Four uprights form the skeleton of a robot's torso. All four should be the same piece, 600 a year.

Heights are from the floor. The post stands on a deck at 237 mm and carries a shoulder plate at 872 mm. Both plates have a 5.5 mm hole on the post's axis. Equipment trays lie against its front or rear face, 10 mm from the axis, and a display bracket against its side.

Depending on where the post stands, these are fastened with M4 screws at 450, 730, 820 and 858 mm, or at 472, 508, 812 and 850 mm. Each needs a few millimetres of adjustment. For assembly, a tray must first hang by itself on a 3 mm pin at 554.5 mm that stands out 4 mm.

A shove of 54 N at the chest is shared by the four.

So many fastening heights on one common piece, all adjustable, call for slots and not for holes. Standard 20 mm aluminium profile with 6 mm slots on all four faces takes M4 slot nuts anywhere, and puts its faces 10 mm from the axis as asked.

The post is sawn to 635 mm. Its 4.2 mm core is tapped M5, 15 mm deep at each end, so one screw through each plate holds it with no brackets.

The only other work is a 3 mm reamed hole at mid-length for the tray's pin. Being in the middle, it lets the post stand either way up.

Each post takes 54 / 4 = 13.5 N. If only one end held it square, the moment would be 13.5 N × 0.635 m = 8.6 N m. The section's modulus is about 730 mm³, so the stress is 12 MPa.

The model, in build123d:

```python
"""Frame post."""

import math
from build123d import *

PLATE = 4
DECK_Z = 233
POST = 20
POST_TOP = 872
POST_CORE = 4.2
POST_SLOT = [(3.1, 10), (3.1, 8.2), (5.5, 8.2), (5.5, 6.6), (2.8, 3.9)]
TRAY_PIN_D = 3
UP = (0, 0, 1)
DOWN = (0, 0, -1)
BACK = (0, 1, 0)
HIGH = (Align.CENTER, Align.CENTER, Align.MAX)


def sin(angle):
    return math.sin(math.radians(angle))


def cos(angle):
    return math.cos(math.radians(angle))


def at(x=0, y=0, z=0, way=UP):
    """A place whose z points along way; its x is the product's x where it can be."""
    way = Vector(way).normalized()
    across = Vector(0, way.X, 0) if abs(way.X) > 0.999 else Vector(1, 0, 0) - way * way.X
    return Location(Plane((x, y, z), across, way))


def bore(places, d, depth):
    with Locations(*places):
        Cylinder(d / 2, depth, align=HIGH, mode=Mode.SUBTRACT)


def rounded(points, radii):
    """A polygon with a radius at each corner, or one for all."""
    with BuildSketch() as outline:
        Polygon(*points, align=None)
        for point, r in zip(points, radii if isinstance(radii, (list, tuple)) else [radii] * len(points)):
            if r:
                fillet(outline.vertices().sort_by_distance((*point, 0))[0], r)
    face = outline.sketch.face()
    return face if face.normal_at().Z > 0 else -face


DECK_TOP = DECK_Z + PLATE
TRAY_PIN_Z = (DECK_TOP + POST_TOP) / 2


def post_outline():
    side = [(POST / 2, POST / 2 - 1), (POST / 2 - 1, POST / 2), *POST_SLOT, *[(-x, y) for x, y in reversed(POST_SLOT)]]
    return [(round(x * cos(a) - y * sin(a), 3), round(x * sin(a) + y * cos(a), 3)) for a in (0, 90, 180, 270) for x, y in side]


POST_ENDS, POST_PIN = [at(z=DECK_TOP, way=DOWN), at(z=POST_TOP)], at(0, POST / 2, TRAY_PIN_Z, BACK)

with BuildPart() as post:
    extrude(Plane.XY.offset(DECK_TOP) * rounded(post_outline(), 0), POST_TOP - DECK_TOP, UP)
    bore([at(z=POST_TOP)], POST_CORE, POST_TOP - DECK_TOP)
    bore(POST_ENDS, 5, 15)
    bore([POST_PIN], TRAY_PIN_D, POST)  # for the pin on which a tray hangs

result = post.part
```
